The front cover closes the three side-by-side pole cells of a 400 V vacuum contactor, keeps the phases apart and lets an electrician read each pole's wear from the front; 5,000 are needed a year. Measured from the joint plane and the centre of the opening, it meets a housing rim 123.5 mm wide and 128.5 mm high, phase barriers about 3 mm thick that end in the joint plane 21 mm left and right, and four M5 threaded inserts 20 mm to the sides and 55.6 mm up and down. White scales 14 mm wide stand at the centre and 42 mm either side, to be seen over 5 mm up and down; their pointers wait 5.2 mm below centre, reach 27.7 mm forward and come off if they can slide 1.2 mm further, while the cabinet leaves 52 mm in front of the joint and reaches 50 °C.

Live copper lies close behind this part, so it is moulded in flame-retardant glass-filled nylon, with a 2.5 mm wall.

- **Phase barriers.** Two ribs, 2 mm thick at the root, run back to the joint plane and meet the housing's barriers end to end.
- **Screws.** Each M5 head sits in a counterbore, on a column that reaches back to the joint. The clamping force goes down the column and does not bend the face. A 30 mm screw seated 22.8 mm ahead of the joint enters its insert by 7.2 mm.
- **Windows.** Three openings of 6.4 x 10 mm stand at 40 mm pitch. The outer ones span 36.8 to 43.2 mm from the centre, within scales that span 35 to 49 mm. Their lower edges are 5 mm below centre, so a waiting pointer is hidden by 0.2 mm.
- **Depth.** The inner face passes about 0.7 mm in front of the pointers. They cannot slide the 1.2 mm that would free them.

The face is slightly bowed, the sides are fluted, and two label fields are moulded in.

The part in FreeCAD (millimetres):

```python
"""Front cover. The joint plane is y = -173 and the front is -y; x and z count from the centre of the opening, with z up."""

import math

import FreeCAD as App
import Part
from FreeCAD import Vector

DRAFT = 0.5
FRONT = Vector(0, -1, 0)
REAR = Vector(0, 1, 0)
WIDTH = 145
JOINT_Y = -173
FACE_Y = -204
COVER_X, COVER_Z, COVER_WALL, FACE_R = 62, 64.3, 2.5, 820
BOSS_X = 20
BOSS_Z = 55.6
COVER_SCREW_Y = -195.8
WINDOW_PITCH, WINDOW = 40, (6.4, 10)
FLUTES, FLUTE_PITCH, FLUTE_Z = 30, 3.9, -3.3
LABEL, LABEL_Z = (20, 7), -44.7
POLE_PITCH = 42


def feature(shape, both):
    """Lists a shape and its mirror images in the axes named by both."""
    shapes = [shape]
    for axis in both:
        normal = Vector(1, 0, 0) if axis == "x" else Vector(0, 0, 1)
        shapes += [s.mirror(Vector(0, 0, 0), normal) for s in shapes]
    return shapes


def block(x, y, z, both=""):
    """A box over three spans (n stands for -n to n), drafted so that it narrows from y[0] to y[1]."""
    (x0, x1), (z0, z1) = [s if isinstance(s, tuple) else (-s, s) for s in (x, z)]
    inset = abs(y[1] - y[0]) * math.tan(math.radians(DRAFT))
    a, b = (0, inset) if y[1] > y[0] else (inset, 0)
    box = Part.makeWedge(x0 + a, min(y), z0 + a, z0 + b, x0 + b,
                         x1 - a, max(y), z1 - a, z1 - b, x1 - b)
    return feature(box, both)


def peg(at, d, length, way, both=""):
    """A boss or hole that starts at a point."""
    end_r = d / 2 - length * math.tan(math.radians(DRAFT))
    return feature(Part.makeCone(d / 2, end_r, length, Vector(*at), way), both)


def about(middle, half):
    return (middle - half, middle + half)


def body(inset):
    """The drafted cover with its curved face, all set in by the same amount."""
    box = block(COVER_X - inset, (JOINT_Y, FACE_Y - 1), COVER_Z - inset)[0]
    face = Part.makeCylinder(FACE_R - inset, WIDTH, Vector(-WIDTH / 2, FACE_Y + FACE_R, 0), Vector(1, 0, 0))
    return box.common(face)


cover = body(0).cut(body(COVER_WALL))
inside = FACE_Y + COVER_WALL
cover = cover.fuse(block(about(POLE_PITCH / 2, 1), (inside - 0.1, JOINT_Y), COVER_Z - 2, "x"))  # phase barriers
cover = cover.fuse(peg((BOSS_X, inside, BOSS_Z), 14, COVER_SCREW_Y - inside + COVER_WALL, REAR, "xz"))
cover = cover.fuse(peg((BOSS_X, inside, BOSS_Z), 9.8, JOINT_Y - inside, REAR, "xz"))
cover = cover.removeSplitter()
cover = cover.cut(peg((BOSS_X, FACE_Y, BOSS_Z), 10.2, COVER_SCREW_Y - FACE_Y, REAR, "xz"))
cover = cover.cut(peg((BOSS_X, JOINT_Y, BOSS_Z), 5.8, JOINT_Y - COVER_SCREW_Y, FRONT, "xz"))

windows = [
    Part.makeBox(WINDOW[0], 3, WINDOW[1], Vector(i * WINDOW_PITCH - WINDOW[0] / 2, FACE_Y, -WINDOW[1] / 2))
    for i in (-1, 0, 1)
]
cover = cover.cut(windows)

flutes = []
for i in range(FLUTES):
    z = FLUTE_Z + (i - (FLUTES - 1) / 2) * FLUTE_PITCH
    flutes += feature(Part.makeBox(0.9, 25.5, 1.5, Vector(COVER_X - 0.9, JOINT_Y - 25.5, z - 0.75)), "x")
cover = cover.cut(flutes)

tilt = math.degrees(math.asin(-LABEL_Z / FACE_R))
label = App.Placement(Vector(0, FACE_Y + FACE_R, 0), App.Rotation(Vector(1, 0, 0), tilt)) * App.Placement(
    Vector(0, -FACE_R, 0), App.Rotation(Vector(1, 0, 0), 90)
)


def recess(x, w, h, depth):
    """A box sunk below the label plane, centred on x."""
    return Part.makeBox(w, h, depth, Vector(x - w / 2, -h / 2, -depth))


# two label fields, moulded in
frame = recess(0, 2 * LABEL[0] + 2.4, LABEL[1] + 0.6, 0.6)
frame = frame.cut([recess(side * LABEL[0] / 2, LABEL[0] - 0.4, LABEL[1] - 0.2, 0.6) for side in (-1, 1)])
cover = cover.cut(frame.transformed(label.toMatrix()))
slots = [recess(side * (LABEL[0] + 0.5), 1, LABEL[1] - 1, 1.5) for side in (-1, 1)]
cover = cover.cut([s.transformed(label.toMatrix()) for s in slots])

result = cover.removeSplitter()
Part.show(result)
```
